People shove a cart by its mast: 150 N at the top, 830 mm above the deck, so 125 N m fore and aft. The deck plate, 5 mm of 5052 aluminium, can't take that alone. This part lies under it and leads the moment into two deck ribs. Zero is the mast's axis, plus is toward the load, and depths are below the plate.

The mast is held by four M6 screws from below, at ±12 mm along and ±38 mm across. Its cables pass through an opening in the plate, 26 × 40 mm, between them. The ribs are aluminium tubes 20 mm deep, run lengthwise from 29 mm onward, and have their inner faces at ±85 mm across. The deck's rim is at −33.5 mm. A scanner below allows 25 mm of depth, screw heads included. One per cart, 200 a year.

The pad fills the space between the ribs, 170 mm wide, so its sides can be welded straight to them. It is 130 mm long, from −29 to 101 mm, and so lies along each rib for 72 mm.

The weakest section is at the screws. There the cable opening and two holes leave about 115 mm of width. At 10 mm thick, 125 N m gives 65 MPa; at 5 mm it would be 260 MPa. Welding softens 5052 to a yield of about 90 MPa, so 10 mm holds and 5 mm would not.

I use 5052 because it welds to the plate and the ribs. The blank is cut by laser with the same 26 × 40 mm opening as the plate, then drilled. The screw holes are 7.5 mm wide, to allow for what welding shifts. With M6 button heads it reaches 13.3 mm down.

The part in CadQuery (millimetres):

```python
"""Mast pad. The origin is on the mast's axis, at the pad's underside; z points up, and the deck plate lies on z = 10."""

import cadquery as cq

RIB = (40, 20, 3)
RIB_Y = 105
PAD, PAD_NOSE, PAD_HOLE = (130, 2 * RIB_Y - RIB[0], 10), 29, 7.5  # carries the mast's moment into the ribs
MAST_BOLTS, MAST_WAY = [(x, y) for x in (-12, 12) for y in (-38, 38)], (26, 40, 6)

width, height, radius = MAST_WAY
mast_way = cq.Workplane("XY").rect(width, height).extrude(PAD[2]).edges("|Z").fillet(radius)

pad = (
    cq.Workplane("XY")
    .box(*PAD, centered=(True, True, False))
    .translate((PAD[0] / 2 - PAD_NOSE, 0, 0))
    .faces(">Z")
    .workplane(origin=(0, 0, PAD[2]))
    .pushPoints(MAST_BOLTS)
    .hole(PAD_HOLE)
    .cut(mast_way)
)

result = pad
```
